Wire is wound straight round each tooth of a motor core. At both ends of the tooth something must keep it off the steel edge and hold the turns in place.

- Yearly need: 72,000, for twelve teeth with two ends each.
- Tooth: 9.5 mm wide; its tip is 15 mm wide. From the motor's axis, the tip's back is at 37.8 mm, the slot floor at 52 mm and the bore at 35.6 mm.
- Neighbouring teeth stand 30° apart.
- Slot paper stands 2.5 mm out of the core along the tooth's sides and must lap over this part.
- Winding: 50 turns of 1.0 mm enamelled wire, reaching 8.5 mm above the core's end.
- A housing wall stands 11 mm above the core's end.
- Leads bend outwards over the yoke, so the outer side stays lower than the winding.
- Winding at about 125 °C; flame-retardant.

The part is a small bobbin end: a crown over the tooth between two flanges. It is injection moulded in flame-retardant PBT with 30 % glass, which insulates and stays stiff at winding heat.

The crown is as wide as the tooth, 9.5 mm, so the slot paper runs straight up its sides. At 3 mm high it is taller than the 2.5 mm paper cuff. Its top edges are rounded by 1 mm for the wire.

The inner flange is as wide as the tooth tip and 8.5 mm high, level with the winding, so no turn can slip towards the rotor. At its foot it is 1.6 mm thick and begins 36.2 mm from the axis, outside the bore. The outer flange is 25 mm wide, within the 27.9 mm that one tooth's share allows there. It is only 6 mm high, and the leads pass over it.

The face on the core is flat and serves as the parting face. The flanges taper by 1.5° away from it.

The model, in FreeCAD:

```python
"""Tooth insulator. The end cap of the tooth on +X; z = 0 lies on the core's end face."""

import math
import FreeCAD as App
import Part
from FreeCAD import Vector

CORE_DRAFT = 1.5
NOSE = 0.4  # radius in the hollow corners between crown and flanges
TOOTH_W = 9.5
TIP_W = 15
TIP_BACK = 37.8
YOKE_AT = 52
SLOT_R = 0.5
INSULATOR_T = 1.6
INSULATOR_CAP = 3  # its crown, under the winding
INSULATOR_OUTER = (25, 6)  # its outer flange: width, and a height that the phase leads clear
COIL_END = 8.5  # beyond the core


def outline(x, width, z, inset):
    """A flange's outline at height z, drawn in by inset, with its corners at +X rounded."""
    x0, x1 = x + inset, x + INSULATOR_T - inset
    y = width / 2 - inset
    r = SLOT_R - inset
    up = Vector(0, 0, 1)
    return Part.Wire([
        Part.makeLine(Vector(x0, -y, z), Vector(x1 - r, -y, z)),
        Part.makeCircle(r, Vector(x1 - r, r - y, z), up, 270, 360),
        Part.makeLine(Vector(x1, r - y, z), Vector(x1, y - r, z)),
        Part.makeCircle(r, Vector(x1 - r, y - r, z), up, 0, 90),
        Part.makeLine(Vector(x1 - r, y, z), Vector(x0, y, z)),
        Part.makeLine(Vector(x0, y, z), Vector(x0, -y, z)),
    ])


def drafted(x, width, height, angle):
    """A flange drawn from z = 0, where it is widest, to z = height."""
    inset = height * math.tan(math.radians(angle))
    return Part.makeLoft([outline(x, width, 0, 0), outline(x, width, height, inset)], True, True)


def inside_corners(part):
    """Its sharp hollow edges, where the crown meets the flanges."""
    edges = []
    for edge in part.Edges:
        c = edge.CenterOfMass
        at_flange = min(abs(c.x - TIP_BACK), abs(c.x - YOKE_AT)) < 0.1
        if at_flange and abs(c.y) < TOOTH_W / 2 + 0.01 and 0.01 < c.z < INSULATOR_CAP + 0.01:
            edges.append(edge)
    return edges


t = INSULATOR_T
crown = [(-TOOTH_W / 2, 0), (TOOTH_W / 2, 0), (TOOTH_W / 2 - 0.05, INSULATOR_CAP), (0.05 - TOOTH_W / 2, INSULATOR_CAP)]
profile = Part.makePolygon([Vector(TIP_BACK - t / 2, y, z) for y, z in crown + crown[:1]])
bridge = Part.Face(profile).extrude(Vector(YOKE_AT - TIP_BACK + t, 0, 0))
bridge = bridge.makeFillet(1, [e for e in bridge.Edges
                               if e.CenterOfMass.z > INSULATOR_CAP - 0.01 and abs(e.CenterOfMass.y) > 1])

flanges = [drafted(x, width, height, CORE_DRAFT)
           for x, width, height in ((TIP_BACK - t, TIP_W, COIL_END), (YOKE_AT, *INSULATOR_OUTER))]
insulator = bridge.multiFuse(flanges).removeSplitter()
insulator = insulator.makeFillet(NOSE, inside_corners(insulator))

result = insulator
Part.show(result)
```
